Design the arm that carries and lifts the squeegee behind a scrubbing robot.
- Datum: the arm's cross pivot on the centre line; x rearward, z up, squeegee down.
- Pivot: a 22.2 mm steel tube across the chassis, between rails 154 mm apart.
- Actuator: a 12 mm cross pin at x 115, z 10, which moves up by 22 mm and down by 3. Its eye and spacers need 116 mm between supports. Its rod end is sprung, and gives 8 mm each way. The squeegee must also ride up on its own, by 12 mm at this pin.
- Swing: an upright 22.2 mm bearing tube at x 115, from z -92 to -44. The swing plate's top is at z -93.2.
- The squeegee swings 30 degrees each way. A screw head on the plate, 13 mm across and 8 high, sits 30 mm behind the swing axis as a stop.
- The base plate's underside is at z 73.
- Pin force: up to 1,200 N if the squeegee jams.
- Dirty water. 300 a year.

Three things meet in this part: a cross pivot, a lifting pin and an upright swing axis. A U-channel holds them all. Its cheeks take both cross axes, and its floor takes the upright tube. It is laser cut from 3.42 mm S235 and bent twice, 116 mm wide inside for the actuator's eye and spacers.

The lifting pin runs in upright slots, 12.3 x 24 mm. Raised, the arm hangs from their upper ends; on the floor it can climb 12 mm by itself. With round holes it could climb only the 8 mm that the actuator's sprung end gives, and the spring would press the blades down.

The swing needs no stop of its own. An arc slot in the floor, 13.8 mm wide, takes the screw head and ends its travel at 30 degrees each way. The floor lies low enough to overlap the head by 2.8 mm.

The cheeks taper towards the pivot, and the floor is left only round the swing axis. Both tubes are welded into their holes. The two cheeks keep the cross tube square. The upright one has only 3.42 mm of floor round it, with 0.2 mm of play, and could lean by 3 degrees, so a jig must hold it square to the cross tube while it is welded. The arm is then powder coated.

The part in build123d (millimetres):

```python
"""Squeegee arm. Hangs on its actuator's pin by two slots, so that the squeegee rides up where the floor rises.
Drawn in the robot's coordinates: the cross pivot, the brief's datum, is at x 645, z 150."""

from math import degrees
from build123d import *

X, Y, Z = Vector(1, 0, 0), Vector(0, 1, 0), Vector(0, 0, 1)
CUT, KEEP = Mode.SUBTRACT, Mode.INTERSECT
LIGHT = 1.9
MEDIUM = 2.66
STOUT = 3.42
HEAVY = 6.35
THICK = 7.94
FLANK = 271
PIN_D = 12
TUBE_D = 22.225
CHEEK_Y = 58
LINK_Z = (119, 160)
ARM_PIVOT = (645, 150)
ARM_FLOOR = 62
ARM_FLOAT = 12
SWING_X = 760
SWING = 30
STOP_R = 30


def at(point, axis=Z, across=None):
    """A place whose z points along axis, and whose x along across."""
    return Location(Plane(Vector(point), x_dir=across, z_dir=axis))


def outline(points, r=0):
    """A polygon with corners of radius r; a third number is that corner's own radius."""
    with BuildSketch() as sketch:
        Polygon(*[p[:2] for p in points], align=None)
        for p in points:
            if radius := p[2] if len(p) > 2 else r:
                fillet(sketch.vertices().sort_by_distance((*p[:2], 0))[0], radius)
    face = sketch.sketch.face()
    return face if face.normal_at().Z > 0 else -face


def oblong(w, h, r=0):
    """A rectangle with corners of radius r, or with round ends if r is None."""
    with BuildSketch() as sketch:
        if r is None:
            SlotOverall(max(w, h), min(w, h), rotation=90 * (h > w))
        elif r:
            RectangleRounded(w, h, r)
        else:
            Rectangle(w, h)
    return sketch.sketch.face()


def folded(path, t, radius):
    """The section of a sheet that lies to the left of path, with bends of an inner radius, or of one for each."""
    points = [Vector(p) for p in path]
    ways = [(b - a).normalized() for a, b in zip(points, points[1:])]
    near, far = [(*path[0], 0)], [(*tuple(points[0] + Z.cross(ways[0]) * t)[:2], 0)]
    for p, a, b, r in zip(points[1:], ways, ways[1:], radius if isinstance(radius, list) else [radius] * len(path)):
        left, q = a.cross(b).Z > 0, p + Z.cross(a + b) * (t / (1 + a.dot(b)))
        near.append((p.X, p.Y, r + t * left))
        far.append((q.X, q.Y, r + t * (not left)))
    return outline(near + [(*path[-1], 0), (*tuple(points[-1] + Z.cross(ways[-1]) * t)[:2], 0)] + far[::-1])


def raised(face, span, place=Location(), mode=Mode.ADD, taper=0):
    """Extrudes a sketch between two heights of a place."""
    return extrude(place * Pos(0, 0, span[0]) * face, span[1] - span[0], dir=Plane(place).z_dir, taper=taper, mode=mode)


def across(face, y, mode=Mode.ADD):
    """Extrudes a side view (x, z) between two values of y."""
    return raised(face, (-y[1], -y[0]), Plane.XZ.location, mode)


def along(face, x, mode=Mode.ADD):
    """Extrudes an end view (y, z) between two values of x."""
    return raised(face, x, Plane.YZ.location, mode)


def boss(d, span, places=(Location(),), mode=Mode.ADD):
    """Cylinders between two heights of each place, or of each point (x, y)."""
    places = [p if isinstance(p, Location) else Pos(*p) for p in places]
    add([p * Pos(0, 0, min(span)) * Solid.make_cylinder(d / 2, abs(span[1] - span[0])) for p in places], mode=mode)


def bore(d, span, places=(Location(),)):
    boss(d, span, places, CUT)


def flank(side, x, z, y=FLANK):
    return at((x, side * y, z), Y * side, X * -side)


CHEEK_OUT = CHEEK_Y + STOUT
BEND_R = {LIGHT: 2, MEDIUM: 3, STOUT: 4, HEAVY: 8, THICK: 10}


def channel(floor, top, x):
    """A U of the width that takes an actuator's eye and its spacers."""
    along(folded([(-CHEEK_OUT, top), (-CHEEK_OUT, floor), (CHEEK_OUT, floor), (CHEEK_OUT, top)], STOUT, BEND_R[STOUT]), x)


STOP_HEAD = 13

(px, pz), eye = ARM_PIVOT, LINK_Z[1]
x0, x1 = SWING_X - 32, SWING_X + 46
with BuildPart() as p:
    channel(ARM_FLOOR, 190, (px - 20, x1))
    across(outline([(x0, ARM_FLOOR - 1, 0), (x1, ARM_FLOOR - 1, 0), (x1, 100), (SWING_X + 14, eye + 16), (px - 19, pz + 18), (px - 19, pz - 14), (x0, 84)], 12), (-80, 80), KEEP)
    bore(TUBE_D + 0.2, (-80, 80), [flank(1, px, pz, 0)])
    across(Pos(SWING_X, eye - ARM_FLOAT / 2) * oblong(PIN_D + 0.3, PIN_D + ARM_FLOAT, None), (-80, 80), CUT)
    bore(TUBE_D + 0.2, (ARM_FLOOR - 1, ARM_FLOOR + 5), [(SWING_X, 0)])
    with BuildSketch(Plane.XY.offset(ARM_FLOOR)):
        reach = SWING - degrees(0.4 / STOP_R)
        SlotArc(Edge.make_circle(STOP_R, Plane((SWING_X, 0, 0)), -reach, reach), STOP_HEAD + 0.8)
    extrude(amount=STOUT, mode=CUT)

result = p.part
```
